Your part holds a drone's skid between the two plates of a landing leg. The skid is a 14 mm aluminium tube, 345 mm long, running fore and aft and held only at its middle, where a level 2 mm hole for a spring pin crosses it.

Take the skid's axis as datum; it is 10 mm above the ground. The leg plates stand 44 mm apart, face to face, across that axis. Two 6 mm pillars run between them, parallel to the skid: one 4 mm outboard and 17 mm up, the other 18 mm outboard and 50 mm up. The part slides over them before the second plate closes the leg. The skid goes in later, from one end, and must then neither slide nor turn.

If one end lands first, 112 N acts upward there, some 174 mm from the middle. In a hard level landing the skid may bend by about 1 mm; after that your part takes the load on the ground. Sixty a year, for wet grass and mud.

An open cradle would let the skid lever out when one end lands first, so I close a sleeve right round it. The sleeve is 43.8 mm long, which fills the leg with 0.2 mm of play. The moment is 112 N × 174 mm = 19.5 N m. It presses the sleeve's ends with about 6 × 19,500 / (14 × 43.8²) = 4.4 MPa, which nylon bears easily.

The bore is 14.2 mm with a 2.4 mm wall. Two 10 mm bosses with 6.2 mm bores ride on the pillars, joined to the sleeve by webs 4.8 mm thick. All three bores are countersunk at both ends to lead the skid and pillars in. A 2 mm cross hole takes a spring pin, which stops the skid sliding or turning.

Below, the sleeve is cut flat 8.7 mm under the axis. That sole hangs 1.3 mm above the ground until the skid bends.

Sixty a year don't pay for a mould, so the part is sintered from PA12 powder.

The model, in CadQuery:

```python
"""Skid shoe. Sits on two spacers between the two plates of a leg. Its closed sleeve holds the skid when one end touches down first;
in a hard landing the skid bends until the flat sole bears on the ground.
The origin is the middle of the skid's axis; x points outboard, y up and z along the skid."""

import math
import cadquery as cq

LEAD_IN = 0.3
SPRING_PIN_D = 2
SPACER_D = 6
SKID_X = 163
SKID_D = 14
FOOT_D = 20
SKID_Z = FOOT_D / 2
LEG_GAP = 44
SHOE_BOLTS = [(167, 27), (181, 60)]
SHOE_WALL, SHOE_BOSS_D, SHOE_PLAY, SHOE_SOLE = 2.4, 10, 0.2, 1.6

half_length = (LEG_GAP - SHOE_PLAY) / 2
bosses = [(x - SKID_X, z - SKID_Z) for x, z in SHOE_BOLTS]

shoe = cq.Workplane("XY").circle((SKID_D + SHOE_PLAY) / 2 + SHOE_WALL).extrude(half_length, both=True)
shoe = shoe.union(cq.Workplane("XY").pushPoints(bosses).circle(SHOE_BOSS_D / 2).extrude(half_length, both=True))
for (x0, y0), (x1, y1) in (((0, 0), bosses[0]), bosses):
    web = (
        cq.Workplane("XY")
        .transformed(
            offset=((x0 + x1) / 2, (y0 + y1) / 2, 0),
            rotate=(0, 0, math.degrees(math.atan2(y1 - y0, x1 - x0))),
        )
        .rect(math.hypot(x1 - x0, y1 - y0), 2 * SHOE_WALL)
        .extrude(half_length, both=True)
    )
    shoe = shoe.union(web)

# flat sole
shoe = shoe.cut(
    cq.Workplane("XY")
    .box(2 * SKID_D, SKID_D, LEG_GAP, centered=(True, False, True))
    .translate((0, -(SKID_D + SHOE_PLAY) / 2 - SHOE_SOLE - SKID_D, 0))
)

# bores with a lead-in at both ends; y points down on the workplane of the lower face
for face, s in ((">Z", 1), ("<Z", -1)):
    for (x, y), bore in (((0, 0), SKID_D), *[(boss, SPACER_D) for boss in bosses]):
        shoe = (
            shoe.faces(face)
            .workplane(origin=(0, 0, 0))
            .pushPoints([(x, s * y)])
            .cskHole(bore + SHOE_PLAY, bore + SHOE_PLAY + 4 * LEAD_IN, 90)
        )

# spring pin hole
shoe = shoe.cut(cq.Workplane("YZ").circle(SPRING_PIN_D / 2).extrude(LEG_GAP, both=True))

result = shoe
```
